- Upper, load-carrying part of a pluggable optical transceiver's housing. 100,000 a year; a heat sink rides on top.
- Datum: contact end, mid-width, body underside; x toward the nose, z up. Body 18.35 wide, 8.5 high (mm).
- Cage stop at x 4.2; two side flaps, 0.25 thick, pull 45 N each at x 33.8.
- Cover closes it at z 2.25; M1.6 screws at x 23.75 and 59.1, y ±6.9.
- Board: 16.4 wide to x 30.5, then 13.4; top at z 3.25.
- Chip tops z 4.15, at x 18.5 and 29, under 1.2 mm pads.
- Optical boxes: tops z 6.8, under 0.8 mm pads. Barrels 2.9 diameter at y ±3.125, z 4.6; 4.8 mm flanges at x 61.3 take the plugs' push.
- Duplex LC plugs enter there.
- Shield gasket round both barrels: 1 thick, 14.2 wide, 5.8 high, from x 63.3.
- Release arms, 0.4 thick, z 1.4 to 7.4, slide 2 mm along both sides; their springs bear at x 74.7, y ±5.2, z 0.6. Their pull tab has 2 mm cheeks beside the nose, from x 70.8 and up to z 8.2.

Thin walls, square ports and side tracks in one piece, 100,000 times a year, point to die casting. Zinc fills the 0.7 mm walls; nickel plating protects it. One slide forms the ports and one forms each side. The room has 2.5° of draft, while the port walls guide plugs and have none.

Over the room the roof is 0.9 mm thick, and 0.7 mm by the groove at the front. Two ribs come down to z 5.35 and leave the pads their 1.2 mm over the chips. Behind the groove the top is flat for the heat sink: a label recess 0.2 mm deep would put a 0.1 mm plastic label and 0.1 mm of air where the sink needs metal. The label's designer is asked for a small one, 15 by 10 mm, on the cover's underside, outside the cage, where 16.2 mm of length and 10.6 mm between the screw heads are free. The barrels sit in 2.95 mm half-bores, with a groove for each flange, so plug force goes into metal.

Each side track is cut 1.45 mm deep behind x 33.8, which leaves a cast shoulder for the flap. The arm's notch interrupts it in the middle, but the 1.9 mm above the notch is enough: on the flap's 0.25 mm edge, 45 N gives 95 MPa.

Screw threads are tapped 4.4 mm deep; a chin under the ports holds the springs.

CAD program (FreeCAD, mm):

```python
"""Shell."""

import math

import FreeCAD as App
import Part
from FreeCAD import Vector

WIDTH, HEIGHT = 18.35, 8.5
HALF = WIDTH / 2
HARD_STOP = 4.2
SHOULDER = HARD_STOP + 29.6
SEAM, WALL_X, EDGE_R = 2.25, 7.8, 0.2
BELLY_END = 70.6
LIP_Z, LIP_LEAD, LIP_RAIL = (5.7, 6.8), (0.8, 0.35), 0.8
LIP_HOLE_D, LIP_HOLE_X, LIP_HOLE_Y, STOP_R = 1.8, 3.2, 6, 0.3
GROOVE_W, GROOVE_END = 1.5, 21.2
GROOVE_Y = HALF - LIP_RAIL - GROOVE_W / 2
CAP_X, CAP_Z = (68.7, 77.3), (8.4, 9.8)
NOSE_END, NOSE_W = 78.8, 13.6
PLAY = 0.1
PORT_Y = (-6.25 / 2, 6.25 / 2)
PORT_Z = 4.6
PORT = 4.7
WINDOW_X, WINDOW_R, THROAT_W = (70.2, 74.5), 0.4, 2.6
CATCH_X, CATCH_Z = WINDOW_X[1] - WINDOW_R, (8.65, 9.2)
RIB_GAP, RIB_TOP = 3.5, 7.6
LEVER_ROOF = [(68.9, 7.85), (70, 9)]  # room for the plug's lever, which rises under the cap
OPTICAL_PLANE = WINDOW_X[1] - 10
PORT_BACK = OPTICAL_PLANE + 0.7
BARREL_D = 2.9
BOARD_W = 16.4
BOARD_T = 1
BOARD_TOP = SEAM + BOARD_T
BOARD_STEP = 30.5
CHIP = 4
CHIP_H = 0.9
RETIMER_X = 18.5
DRIVER_X = 29
BOX_X = (45.5, 57.5)
BOX_Z = (2.6, 6.8)
SLEEVE_D = 3.5
FLANGE_X, FLANGE_D = (61.3, 62.3), 4.8
GASKET_SLOT_X, GASKET_SLOT_H = (63.1, 64.5), 5.2
CHIP_PAD_T = 1.5
BOX_PAD_T = 1
SQUEEZED = 0.8
PEDESTAL_W, PEDESTAL_Z = CHIP + 0.5, BOARD_TOP + CHIP_H + SQUEEZED * CHIP_PAD_T
WALL, DRAFT, CORNER_R, ROOM_R = 0.7, 2.5, 0.5, 0.8
ROOM_X, ROOM_W, ROOF = (WALL_X + 1, PORT_BACK), 14, BOX_Z[1] + SQUEEZED * BOX_PAD_T
CRADLE_X, CRADLE_W, SEAT_PLAY, LANE_RELIEF = FLANGE_X[0] - WALL, 12.8, 0.05, 0.5
BOSS_DRAFT = 1
SCREW_D = 1.6
SCREW_PITCH = 0.35
BOSS_D = 3.2
TAP_DEPTH = 4.4
DRILL_DEPTH = 4.95
SCREW_X, SCREW_Y = ((RETIMER_X + DRIVER_X) / 2, 59.1), 6.9
SCREWS = [(x, side * SCREW_Y) for x in SCREW_X for side in (-1, 1)]
CRUSH_PITCH, CRUSH_W, CRUSH_BITE = 8, 0.3, 0.04
STRIP = 0.4
STROKE = 2
ARM_Z, DIP = (1.4, 7.4), 0.9
ARM_MID = sum(ARM_Z) / 2
ARM_Y = HALF - PLAY / 2 - STRIP / 2
DIP_Y = ARM_Y - DIP
SHOULDER_LEAD, TRACK_PLAY = (0.45, 0.3), 0.15
CAM_X = 31.7
CAM_W = 2.1
RAMP_X, JOGGLE_X = (37, 41.3), (62.3, 64.2)
LUG_X = (65.5, 67.7)
SPRING_D = 1.6
SPRING_L = 7
SPRING_Y, SPRING_Z = (-5.2, 5.2), 0.6
SPRING_END = LUG_X[1] + SPRING_L
POCKET = SPRING_D + 2 * PLAY
STOP_X = LUG_X[1] + STROKE
CHIN_X, CHIN_Z = (STOP_X + 3 * PLAY, SPRING_END + 0.8), SPRING_Z - POCKET / 2

X_AXIS, Y_AXIS, Z_AXIS = Vector(1, 0, 0), Vector(0, 1, 0), Vector(0, 0, 1)


def pad(xs, width, zs, ys=(0,), r=0):
    """Extrudes a rectangle, centred on each of ys, from zs[0] to zs[1]."""
    blocks = []
    for y in ys:
        block = Part.makeBox(xs[1] - xs[0], width, abs(zs[1] - zs[0]), Vector(xs[0], y - width / 2, min(zs)))
        if r:
            upright = [e for e in block.Edges if abs(e.tangentAt(e.FirstParameter).z) > 0.9]
            block = block.makeFillet(r, upright)
        blocks.append(block)
    return blocks[0] if len(blocks) == 1 else Part.makeCompound(blocks)


def wedge(xs, ys, zs, dx, dy):
    """A block from zs[0] to zs[1] whose sides draw in by dx and dy on the way."""
    up = 1 if zs[1] > zs[0] else -1
    x, y, height = (xs[1] - xs[0]) / 2, (ys[1] - ys[0]) / 2, abs(zs[1] - zs[0])
    block = Part.makeWedge(-x, 0, -y, dy - y, dx - x, x, height, y, y - dy, x - dx)
    block.Placement = App.Placement(Vector(sum(xs) / 2, sum(ys) / 2, zs[0]), App.Rotation(X_AXIS, 90 * up))
    return block


def inset(zs, draft):
    return abs(zs[1] - zs[0]) * math.tan(math.radians(draft))


def drafted_pad(xs, width, zs, y=0):
    """A pad that narrows on the way from zs[0] to zs[1]."""
    d = inset(zs, DRAFT)
    return wedge(xs, about(y, width), zs, d, d)


def drafted_room(xs, width, zs, r, draft):
    """A pad with round upright corners that narrows on the way up."""
    d = inset(zs, draft)
    inner_x, inner_y = (xs[0] + r, xs[1] - r), (r - width / 2, width / 2 - r)
    parts = [wedge(xs, inner_y, zs, d, 0)]
    corners = [(inner_x[1], inner_y[1]), (inner_x[0], inner_y[1]), (inner_x[0], inner_y[0]), (inner_x[1], inner_y[0])]
    for i, (x, y) in enumerate(corners):
        centre = Vector(x, y, zs[0])
        corner = Part.makeCone(r, r - d, zs[1] - zs[0], centre, Z_AXIS, 90)
        corner.rotate(centre, Z_AXIS, 90 * i)
        parts.append(corner)
    return wedge(inner_x, about(0, width), zs, 0, d).multiFuse(parts).removeSplitter()


def side_profile(points, ys):
    """Extrudes a closed outline, given in x and z, from ys[0] to ys[1]."""
    outline = Part.makePolygon([Vector(x, ys[0], z) for x, z in points + points[:1]])
    return Part.Face(outline).extrude(Vector(0, ys[1] - ys[0], 0))


def about(middle, size):
    return middle - size / 2, middle + size / 2


def arm_track():
    """The recess in one side wall: deep at the latch pocket and at the nose, with a land between for the arm."""
    deep, land = (y - STRIP / 2 - PLAY for y in (DIP_Y, ARM_Y))
    points = [(SHOULDER - SHOULDER_LEAD[0], WIDTH), (SHOULDER - SHOULDER_LEAD[0], HALF),
              (SHOULDER, HALF - SHOULDER_LEAD[1]), (SHOULDER, deep),
              (RAMP_X[0] + STROKE, deep), (RAMP_X[1] + STROKE, land),
              (JOGGLE_X[0] - STRIP, land), (JOGGLE_X[1] - STRIP, deep), (NOSE_END, deep), (NOSE_END, WIDTH)]
    outline = Part.makePolygon([Vector(x, y, ARM_Z[0] - TRACK_PLAY) for x, y in points + points[:1]])
    return Part.Face(outline).extrude(Vector(0, 0, ARM_Z[1] - ARM_Z[0] + 2 * TRACK_PLAY))


def cut_receptacle_seats(body, play):
    """Seats for both LC barrels, each with room for the sleeve and a groove for the flange."""
    for d, x0, x1 in ((BARREL_D + play, CRADLE_X, PORT_BACK), (SLEEVE_D + 4 * PLAY, BOX_X[1], CRADLE_X),
                      (FLANGE_D + 2 * PLAY, FLANGE_X[0], FLANGE_X[1] + PLAY)):
        for y in PORT_Y:
            centre = Vector(x0, y, PORT_Z)
            seat = Part.makeCylinder(d / 2, x1 - x0, centre, X_AXIS)
            seat.rotate(centre, X_AXIS, 90)
            body = body.cut(seat)
    return body


def screw_bosses(d, width):
    """The four screw bosses, each run out sideways into its wall."""
    spread = inset((SEAM, ROOF), BOSS_DRAFT)
    bosses = []
    for x in SCREW_X:
        boss = Part.makeCone(d / 2, d / 2 + spread, ROOF - SEAM, Vector(x, -SCREW_Y, SEAM), Z_AXIS, 180)
        boss = boss.fuse(wedge(about(x, d), (-width / 2, -SCREW_Y), (SEAM, ROOF), -spread, 0))
        opposite = boss.copy()
        opposite.rotate(Vector(x, 0, 0), Z_AXIS, 180)
        bosses += [boss, opposite]
    return bosses


def shell_casting():
    shell = side_profile(
        [(0, HEIGHT), (0, LIP_Z[0] + LIP_LEAD[1]), (LIP_LEAD[0], LIP_Z[0]), (WALL_X, LIP_Z[0]), (WALL_X, SEAM),
         (CAP_X[1], SEAM), (CAP_X[1], CAP_Z[1]), (CAP_X[0], CAP_Z[1]), (CAP_X[0], HEIGHT)],
        (-HALF, HALF),
    )
    # Top edges, and the upright edges of the lip
    edges = []
    for e in shell.Edges:
        middle = e.CenterOfMass
        if middle.z > HEIGHT - 0.01 or (middle.x < 0.01 and middle.z > LIP_Z[1]):
            edges.append(e)
    shell = shell.makeFillet(EDGE_R, edges)

    # Room for board and optics, with a rib under the groove and two heat pedestals
    room = drafted_room(ROOM_X, ROOM_W, (SEAM, ROOF), ROOM_R, DRAFT)
    room = room.makeFillet(CORNER_R, [e for e in room.Edges if e.CenterOfMass.z > ROOF - 0.01])
    shell = shell.cut(room)
    shell = shell.fuse(drafted_pad((ROOM_X[0], SCREW_X[0]), GROOVE_W, (ROOF, LIP_Z[1] - WALL), GROOVE_Y - WALL))
    for x in (RETIMER_X, DRIVER_X):
        shell = shell.fuse(drafted_pad(about(x, PEDESTAL_W), ROOM_W + WALL, (ROOF, PEDESTAL_Z)))

    # Upper lip: hard stop between two rails, lead-in, a groove along one rail; behind it the top stays flat for the heat sink
    y = LIP_RAIL - HALF
    front = [Vector(HARD_STOP, y, LIP_Z[1] + STOP_R), Vector(HARD_STOP, y, HEIGHT), Vector(0, y, HEIGHT),
             Vector(0, y, LIP_Z[1] - LIP_LEAD[1]), Vector(LIP_LEAD[0], y, LIP_Z[1]),
             Vector(HARD_STOP - STOP_R, y, LIP_Z[1])]
    bend = STOP_R * math.sqrt(0.5)
    arc = Part.Arc(front[-1], Vector(HARD_STOP - STOP_R + bend, y, LIP_Z[1] + STOP_R - bend), front[0])
    outline = Part.Wire(Part.makePolygon(front).Edges + [arc.toShape()])
    step = Part.Face(outline).extrude(Vector(0, -2 * y, 0))
    shell = shell.cut(step)
    shell = shell.cut(pad((HARD_STOP - STOP_R, GROOVE_END), GROOVE_W, (HEIGHT, LIP_Z[1]), [GROOVE_Y]))
    for y in (-LIP_HOLE_Y, LIP_HOLE_Y):
        shell = shell.cut(Part.makeCylinder(LIP_HOLE_D / 2, HEIGHT, Vector(LIP_HOLE_X, y, 0)))

    # Rebate for the board; beside the front screws, crush ribs clamp its bare edges on the cover's ledges
    shell = shell.cut(pad((WALL_X, BOARD_STEP + 3 * PLAY), BOARD_W + 2 * PLAY, (SEAM, BOARD_TOP + PLAY)))
    ledge = (BOARD_W - ROOM_W) / 2
    for x in about(SCREW_X[0], CRUSH_PITCH):
        shell = shell.fuse(pad(about(x, CRUSH_W), ledge, (BOARD_TOP + PLAY, BOARD_TOP - CRUSH_BITE),
                               about(0, BOARD_W - ledge + 2 * PLAY)))
    shell = shell.cut(pad((WALL_X, ROOM_X[0] + ROOM_R), ROOM_W, (SEAM, BOARD_TOP + LANE_RELIEF)))

    # Screw bosses, and the upper cradle with a slot for the gasket
    shell = shell.multiFuse(screw_bosses(BOSS_D, BOARD_W + 2 * PLAY))
    for xs, z in (((SCREW_X[1], GASKET_SLOT_X[0]), PORT_Z), (GASKET_SLOT_X, PORT_Z + GASKET_SLOT_H / 2),
                  ((GASKET_SLOT_X[1], PORT_BACK + WALL), PORT_Z)):
        shell = shell.fuse(pad(xs, ROOM_W, (ROOF, z)))
    shell = cut_receptacle_seats(shell, SEAT_PLAY)

    # Room for the cover's cradle in the end wall, with the cradle's own draft
    shell = shell.cut(drafted_room((CRADLE_X, PORT_BACK + PLAY), CRADLE_W + 3 * PLAY, (SEAM, PORT_Z), ROOM_R, BOSS_DRAFT))

    # Sides: arm tracks, notches for the cam tips, room for the tab's cheeks
    track = arm_track()
    notch = HALF - DIP_Y + STRIP / 2 + PLAY
    for tool in (
        track,
        track.mirror(Vector(0, 0, 0), Y_AXIS),
        pad((CAM_X - 2 * PLAY, SHOULDER), 2 * notch, about(ARM_MID, CAM_W + 4 * PLAY), (-HALF, HALF)),
        pad((BELLY_END, NOSE_END), WIDTH - NOSE_W, (SEAM, CAP_Z[0]), (-HALF, HALF)),
    ):
        shell = shell.cut(tool)

    # Nose, and under it the chin with its spring pockets
    shell = shell.fuse(pad((CHIN_X[1], NOSE_END), NOSE_W, (SPRING_Z + STRIP, RIB_TOP)))
    shell = shell.fuse(pad(CHIN_X, NOSE_W, (SEAM, CHIN_Z)))
    shell = shell.cut(pad((CHIN_X[0], SPRING_END), POCKET, about(SPRING_Z, POCKET), SPRING_Y))

    # LC ports: the plug runs under two ribs, its lever ducks under the catches and rises into the window
    for tool in (
        pad((PORT_BACK, NOSE_END), PORT, about(PORT_Z, PORT), PORT_Y),
        pad((PORT_BACK - WALL, CHIN_X[0]), PORT, (SEAM, PORT_Z), PORT_Y),
        pad((PORT_BACK, NOSE_END), RIB_GAP, (PORT_Z, RIB_TOP), PORT_Y),
        pad((WINDOW_X[0], CATCH_X), PORT, (CAP_Z[1], RIB_TOP), PORT_Y),
        pad(WINDOW_X, PORT, (CAP_Z[1], RIB_TOP), PORT_Y, WINDOW_R),
        pad((WINDOW_X[1], NOSE_END), THROAT_W, (CAP_Z[1], RIB_TOP), PORT_Y),
    ):
        shell = shell.cut(tool)
    for y in PORT_Y:
        lever_room = side_profile(
            [(PORT_BACK, RIB_TOP), (CATCH_X, RIB_TOP), (CATCH_X, LEVER_ROOF[1][1]), *LEVER_ROOF[::-1],
             (PORT_BACK, LEVER_ROOF[0][1])],
            about(y, THROAT_W),
        )
        catch_room = side_profile(
            [(CATCH_X, RIB_TOP), (CAP_X[1], RIB_TOP), (CAP_X[1], CATCH_Z[1]), (CATCH_X, CATCH_Z[0])],
            about(y, PORT),
        )
        shell = shell.cut(lever_room).cut(catch_room)
    return shell


# Tapped holes
result = shell_casting()
for x, y in SCREWS:
    mouth = Vector(x, y, SEAM)
    result = result.cut(Part.makeCylinder((SCREW_D - SCREW_PITCH) / 2, DRILL_DEPTH, mouth))
    result = result.cut(Part.makeCylinder(SCREW_D / 2, TAP_DEPTH, mouth))
result = result.removeSplitter()
Part.show(result)
```
